- Middle section of an electric push-rod's gearbox. It carries the screw's thrust bearing and a potentiometer.
- Datum: screw axis x = 0, y = 0; rear face z = 0. Gear pin at x = 18.8, motor and potentiometer at x = 37.6.
- Rear cover at z = −0.5, motor plate at z = 36, each on a 0.5 mm gasket. Both are 40 wide, flat at x = −20 and round about the motor axis.
- M3 screws at (−11.5, ±15) and (25, ±16.2); 4.95 mm spigots enter at (−11.5, −15) and (25, 16.2).
- Bearing 6 × 17 × 9 from z = 1.5; thrust 496 N both ways. The screw's M6 nut, 10 across flats, stands behind it from z = 1.5 to −5.5.
- Potentiometer: M9 bush 8 long, mounting face z = 7, body 22.2 across below; nut 11 across flats, 2 thick.
- Gears up to 27.5 across above z = 13.7; 3 mm pin from z = 9.5.
- Wires pass at (−16.3, −5), and 16.3 from the motor axis at −35° and −55°, clear of the gears.
- Circuit board on the rear face: M2.5 screws at (−10.5, 0), (19, −2.1).
- 360 yearly.

Everything hangs on one bulkhead between two open rooms, which a mill reaches from either end. At 360 a year, milling 6061-T6 avoids a casting tool.

The face at z = 35.5, the gear room, the bearing's seat and the holes for the gear pin and the potentiometer are cut in one set-up, so the three bores stay parallel. The potentiometer's mounting face is milled from the rear, with the case located on its finished face at z = 35.5, so that the shaft stands parallel too. The room is 28.8 mm wide and gives the largest gear 0.6 mm at each side. That leaves 5.6 mm side walls, thick enough for separate wire holes of 2.4 and 3.2 mm, chamfered at both ends.

The thrust bearing is pressed into a 16.99 mm seat. Push goes to a lip 1.5 mm thick: 496 N / (π × 17 × 1.5 mm²) = 6 MPa in shear. A circlip groove above the bearing takes the pull.

The potentiometer's panel is 4 mm thick, with a 17 mm recess above it for the nut and its spanner. The gear pin's hole is blind. Two of the case screw holes are 5 mm for the spigots, the other two 3.4 mm.

The model, in CadQuery:

```python
"""Gear case. The solid's z = 0 is its rear face; the constants named _Z or _TOP are heights from a point 50 mm behind that face (CASE_Z)."""

import math
import cadquery as cq

PIN_EDGE = 0.3
CASE_W = 40
CASE_BACK = 20
CASE_CORNER = 8
CASE_BLEND = 2
COVER_Z = 35
COVER_H = 14.5
CASE_H = 35.5
GASKET_T = 0.5
CASE_Z = COVER_Z + COVER_H + GASKET_T
MOTOR_PLATE_Z = CASE_Z + CASE_H + GASKET_T
CASE_SCREWS = ((-11.5, -15), (25, 16.2), (-11.5, 15), (25, -16.2))  # the first two have spigots
CASE_BOSS_R = 3.5
ROOM_R = 4.2
GEAR_ROOM_R = 14.4
PILOT_SEAT_D = 5
BULKHEAD_Z, BULKHEAD_TOP, POT_ROOM_X, POT_NUT_Z, POT_NUT_ROOM = 57, 63, 22, 61, 17
THRUST_Z, THRUST_D, THRUST_W, THRUST_THROUGH = 51.5, 17, 9, 14.5  # for the double-row angular bearing 30/6
THRUST_SEAT_D = THRUST_D - 0.01  # M7; it is pressed in and takes the thrust both ways
THRUST_GROOVE_D, THRUST_GROOVE_W = 17.8, 1.1  # DIN 472
PIN_BOSS_D = 8
GEAR_PIN_L = 30
GEAR_PIN_IN = 3.5
GEAR_PIN_ROOM = 1
WIRE_WAY, WIRE_WAY_D = (-16.3, -5), 3.2  # the limit board's three wires run in the case's wall, apart from the gears
LEAD_ANGLES, LEAD_OUT, LEAD_HOLE = (-35, -55), 16.3, 2.4  # and so do the motor's two flying leads
M3_CLEAR = 3.4
MODULE = 0.8
MOTOR_TEETH = 15
WHEEL_TEETH = 32
CLUSTER_X = MODULE * (MOTOR_TEETH + WHEEL_TEETH) / 2
MOTOR_X = 2 * CLUSTER_X
PINION_W = 6.5
PINION_SHANK_L = 4.5
PINION_BORE = 3.05
END_PLAY = 0.15
CLUSTER_Z = MOTOR_PLATE_Z - END_PLAY - PINION_W - PINION_SHANK_L
IDLER_Z = CLUSTER_Z - END_PLAY - PINION_W - PINION_SHANK_L
PIN_BOSS_TOP = IDLER_Z - END_PLAY
GEAR_PIN_Z = MOTOR_PLATE_Z + GEAR_PIN_IN - GEAR_PIN_L
POT_HOLE = 9.1
JUNCTION_SCREWS, JUNCTION_M, JUNCTION_TAP, JUNCTION_DRILL = ((-10.5, 0), (19, 2.1)), 2.5, 5.2, 6.2
CORE = {2: 1.6, 2.5: 2.05, 3: 2.5, 4: 3.3, 5: 4.2, 6: 5}  # tap drills


def polar(radius, angle):
    a = math.radians(angle)
    return radius * math.cos(a), radius * math.sin(a)


MOTOR_LEADS = [polar(LEAD_OUT, a) for a in LEAD_ANGLES]
LEAD_WAYS = [(MOTOR_X + x, y) for x, y in MOTOR_LEADS]
JUNCTION_TAPS = [(x, -y) for x, y in JUNCTION_SCREWS]  # as they lie in the gear case


def turned(*profile):
    """A round piece, from the (diameter, z) corners of its half section."""
    return cq.Workplane("XZ").polyline([(d / 2, z) for d, z in profile]).close().revolve(360, (0, 0), (0, 1))


def gear_room(height, start=-GEAR_ROOM_R):
    """A hollow of the gear case, from x = start to the round end; its walls are thick enough for the wire ways."""
    end = MOTOR_X + GEAR_ROOM_R
    bosses = cq.Workplane("XY").pushPoints(CASE_SCREWS).circle(CASE_BOSS_R).extrude(height)
    return (
        cq.Workplane("XY")
        .center((start + end) / 2, 0)
        .slot2D(end - start, 2 * GEAR_ROOM_R)
        .extrude(height)
        .cut(bosses)
    )


def bore_profile(d, z0, z1, lead):
    """A bore with a lead-in at both mouths, from the top down."""
    return (d + 2 * lead, z1), (d, z1 - lead), (d, z0 + lead), (d + 2 * lead, z0)


under, over, seat = BULKHEAD_Z - CASE_Z, BULKHEAD_TOP - CASE_Z, THRUST_Z - CASE_Z
groove = seat + THRUST_W

case = (
    cq.Workplane("XY")
    .moveTo(MOTOR_X, -CASE_W / 2)
    .threePointArc((MOTOR_X + CASE_W / 2, 0), (MOTOR_X, CASE_W / 2))
    .lineTo(-CASE_BACK, CASE_W / 2)
    .lineTo(-CASE_BACK, -CASE_W / 2)
    .close()
    .extrude(CASE_H)
    .edges("|Z").edges("<X").chamfer(CASE_CORNER)
    .edges("|Z").edges("not >X").fillet(CASE_BLEND)
)

# the gears' room is rounded where it meets the screw bosses
room = (
    gear_room(CASE_H)
    .edges("|Z")
    .filter(lambda e: 1 < e.Center().x < MOTOR_X - 1)
    .fillet(ROOM_R)
)
case = case.cut(room.translate((0, 0, over))).cut(gear_room(under, POT_ROOM_X))

pin_boss = (
    cq.Workplane("XY", origin=(CLUSTER_X, 0, over))
    .circle(PIN_BOSS_D / 2)
    .extrude(PIN_BOSS_TOP - BULKHEAD_TOP)
)
pin_hole = (
    cq.Workplane("XY", origin=(CLUSTER_X, 0, GEAR_PIN_Z - GEAR_PIN_ROOM - CASE_Z))
    .circle(PINION_BORE / 2)
    .extrude(GEAR_PIN_L)
)
case = case.union(pin_boss).cut(pin_hole)

case = case.cut(
    turned((0, 0), (THRUST_THROUGH, 0), (THRUST_THROUGH, seat), (THRUST_SEAT_D, seat), (THRUST_SEAT_D, groove), (THRUST_GROOVE_D, groove),
           (THRUST_GROOVE_D, groove + THRUST_GROOVE_W), (THRUST_SEAT_D, groove + THRUST_GROOVE_W), (THRUST_SEAT_D, over - PIN_EDGE),
           (THRUST_SEAT_D + 2 * PIN_EDGE, over), (0, over))
)

case = (
    case.copyWorkplane(cq.Workplane("XY", origin=(0, 0, over)))
    .pushPoints([(MOTOR_X, 0)])
    .cboreHole(POT_HOLE, POT_NUT_ROOM, BULKHEAD_TOP - POT_NUT_Z)
)

for d, places in ((LEAD_HOLE, LEAD_WAYS), (WIRE_WAY_D, [WIRE_WAY])):
    bore = turned((0, 0), (0, CASE_H), *bore_profile(d, 0, CASE_H, PIN_EDGE))
    for x, y in places:
        case = case.cut(bore.translate((x, y, 0)))

for d, depth in ((CORE[JUNCTION_M], JUNCTION_DRILL), (JUNCTION_M, JUNCTION_TAP)):
    case = case.cut(cq.Workplane("XY").pushPoints(JUNCTION_TAPS).circle(d / 2).extrude(depth))

top = cq.Workplane("XY", origin=(0, 0, CASE_H))
case = case.copyWorkplane(top).pushPoints(CASE_SCREWS[:2]).hole(PILOT_SEAT_D)
case = case.copyWorkplane(top).pushPoints(CASE_SCREWS[2:]).hole(M3_CLEAR)

result = case
```
